- Covers the rear of the motor in a robot's shoulder barrel.
- Datum: the barrel's machined rim, z = 0, z outward along the motor's axis.
- Rim: 178 mm inside, about 202 mm outside, with four M5 threads on a 190 mm circle at 45°. A soft gasket 1 mm thick lies on it.
- Motor: its encoder stands out to z = 35 and is 94 mm across. A plug beside it reaches 68 mm from the axis, and a 6 mm lead loops round to that plug.
- Screws: button head, 9.5 mm across, driven from outside along z.
- Hosed down (IP65), and knocked by pallets and forks.
- The maker makes 200 a year and wants tooling as simple as possible.

The cap is a deep, closed shell that gets knocked, so it is moulded in ABS with walls of 3 mm throughout. ABS dents less than thin sheet and needs no paint.

It is 204 mm across at the foot and 66 mm high, with a step up to a dome 184 mm across. Beside the plug that leaves about 21 mm for the lead's loop.

The screws sit in four scallops, 10 mm wide and open to the side, on lugs 4 mm thick. A driver reaches them straight along the axis and the heads stay inside the outline. The scallops' walls also stiffen the shell where it is clamped.

All sides taper toward the top, and nothing undercuts. A plain two-plate tool without slides therefore makes it, which matters when a mould serves only 200 parts a year.

The part in FreeCAD (millimetres):

```python
"""Shoulder cap. Its foot is at z = 0 here; on the gasket that is 1 mm above the barrel's rim."""

import math
import FreeCAD as App
import Part
from FreeCAD import Vector

DRAFT = 1  # degrees of draft, here on the scallops
CLEAR = {3: 3.4, 4: 4.5, 5: 5.5, 6: 6.6, 8: 9, 10: 11, 12: 13.5, 16: 17.5}
AXIS = Vector(0, 0, 1)


def polar(radius, angle):
    return radius * math.cos(math.radians(angle)), radius * math.sin(math.radians(angle))


def circle_of(across, count, start=0):
    return [polar(across / 2, start + 360 * k / count) for k in range(count)]


def rounded_face(points, corners, radius):
    """The face within the points, with an arc at each of the numbered corners. The first point stays sharp."""
    edges, last = [], points[0]
    for k in range(1, len(points)):
        p = points[k]
        if k in corners:
            a = (points[k - 1] - p).normalize()
            b = (points[(k + 1) % len(points)] - p).normalize()
            half = a.getAngle(b) / 2
            reach = radius / math.tan(half)
            start, end = p + a * reach, p + b * reach
            middle = p + (a + b).normalize() * (radius / math.sin(half) - radius)
            edges.append(Part.LineSegment(last, start).toShape())
            edges.append(Part.Arc(start, middle, end).toShape())
            last = end
        else:
            edges.append(Part.LineSegment(last, p).toShape())
            last = p
    edges.append(Part.LineSegment(last, points[0]).toShape())
    return Part.Face(Part.Wire(edges))


def slot_wire(near, far, r, z):
    """A slot along x between two centres."""
    return Part.Wire([
        Part.Arc(Vector(near, r, z), Vector(near - r, 0, z), Vector(near, -r, z)).toShape(),
        Part.LineSegment(Vector(near, -r, z), Vector(far, -r, z)).toShape(),
        Part.Arc(Vector(far, -r, z), Vector(far + r, 0, z), Vector(far, r, z)).toShape(),
        Part.LineSegment(Vector(far, r, z), Vector(near, r, z)).toShape(),
    ])


def touches(point, solid):
    """Whether a point lies on the skin of a solid."""
    return Part.Vertex(point).distToShape(solid.Shells[0])[0] < 0.005


HOOD_T = 3
CAP_SCREWS = circle_of(190, 4, 45)
CORNER_R = HOOD_T / 2  # least radius of the corners inside the shell
CAP_R, CAP_STEP, CAP_DOME_R, CAP_H, CAP_WALL, CAP_LUG = 102, 25, 92, 66, 3, 4


def cap_form(inset=0):
    """The cap's outside with the four scallops for its screws, or the face that far inside it."""
    r, dome, high, knee = CAP_R - inset, CAP_DOME_R - inset, CAP_H - inset, 0.4 * inset
    points = [(0, 0), (r, 0), (r - 0.5, CAP_STEP - 11 - knee), (dome, CAP_STEP - knee), (dome - 1, high - 5 + knee), (dome - 6 + knee, high), (0, high)]
    section = rounded_face([Vector(x, 0, z) for x, z in points], (2, 3, 4, 5) if inset else (3,), CORNER_R + inset / 2)
    body = section.revolve(Vector(0, 0, 0), AXIS, 360)

    foot = 0 if inset else CAP_LUG
    near = math.hypot(*CAP_SCREWS[0])
    half = 5 + inset
    scallop = Part.makeLoft([
        slot_wire(near, near + 20, half, foot),
        slot_wire(near, near + 20, half + CAP_H * math.tan(math.radians(DRAFT)), foot + CAP_H),
    ], True, True)
    scallops = [scallop.rotated(Vector(0, 0, 0), AXIS, 45 + 360 * k / len(CAP_SCREWS)) for k in range(len(CAP_SCREWS))]
    form = body.cut(scallops)

    if inset:  # where the scallops run into the wall
        edges = []
        for e in form.Edges:
            middle = e.valueAt((e.FirstParameter + e.LastParameter) / 2)
            if middle.z > 0.1 and touches(middle, body) and any(touches(middle, s) for s in scallops):
                edges.append(e)
        form = form.makeFillet(CORNER_R, edges)
    return form


cap = cap_form().cut(cap_form(CAP_WALL))
cap = cap.cut([Part.makeCylinder(CLEAR[5] / 2, CAP_LUG, Vector(x, y, 0)) for x, y in CAP_SCREWS])

result = cap
Part.show(result)
```
